- Carries one end of a short shaft that drives two screw jacks in a lift, at 1,200 rpm while lifting.
- Datum: the top of the lift's base plate and the shoulder of the shaft.
- Shaft axis: 37 mm above the base, to line up with the jacks.
- Bearing: 6002 (15 x 32 x 9), inner ring against the shaft's shoulder. Two of these parts, facing each other, also hold the shaft endwise.
- Fixing points: two M6 screws come up through the 15 mm base, 48 apart, 8 outboard of the shoulder.
- Outboard, a 32 mm coupling begins 35 from the shoulder. Above, a plate comes down to 90 over the base.
- Load: about 0.4 kN from a belt, pulling toward the base.
- Clean, dry, enclosed. 240 a year.

The belt presses the block onto its base, so two screws and a plain foot are enough. I mill it from solid 6061, 64 wide, 61 high and 16 thick. That leaves 19 mm to the coupling.

The bearing's seat is 32 across and 9.1 deep, cut from the inner face. Behind it a 26 hole leaves a shoulder 3 wide: enough for the outer ring, and clear of the turning inner ring. With the second block facing it, the shaft is caught between two shoulders with 0.1 play at each end, and needs no circlips.

The M6 threads are 13 deep. At 24 from the middle, even their drilled ends stay 14 mm from the bearing seat.

The part in CadQuery (millimetres):

```python
"""Bearing block."""

import cadquery as cq

WORM_Z = 37
BLOCK_T, BLOCK_W, BLOCK_TOP, BLOCK_SCREW = 16, 64, 24, 24
BEARINGS = {"6002": (15, 32, 9, 20.4), "6000": (10, 26, 8, 15.1), "7001": (12, 28, 8, 17.1)}  # bore, outside, width, inner ring
PITCH = {3: 0.5, 4: 0.7, 5: 0.8, 6: 1, 8: 1.25, 10: 1.5, 12: 1.75}
LEAD_IN = 0.5
SIDES = (-1, 1)


def tap(body, plane, points, d, depth):
    """Blind threads, drilled three pitches deeper."""
    return (
        body.copyWorkplane(plane)
        .pushPoints(points)
        .cboreHole(d - PITCH[d], d, depth, depth + 3 * PITCH[d])
    )


_, outside, width, _ = BEARINGS["6002"]
housing = (
    cq.Workplane("XY")
    .moveTo(0, (BLOCK_TOP - WORM_Z) / 2)
    .rect(BLOCK_W, BLOCK_TOP + WORM_Z)
    .extrude(-BLOCK_T)
    .pushPoints([(0, 0)])
    .cboreHole(outside - 6, outside, width + 0.1)
    .faces(">Z")
    .edges("%CIRCLE")
    .chamfer(LEAD_IN)
    .edges("|Z and >Y")
    .fillet(6)
)
underside = cq.Workplane("XZ", origin=(0, -WORM_Z, -BLOCK_T / 2))
housing = tap(housing, underside, [(k * BLOCK_SCREW, 0) for k in SIDES], 6, 13)

result = housing
```
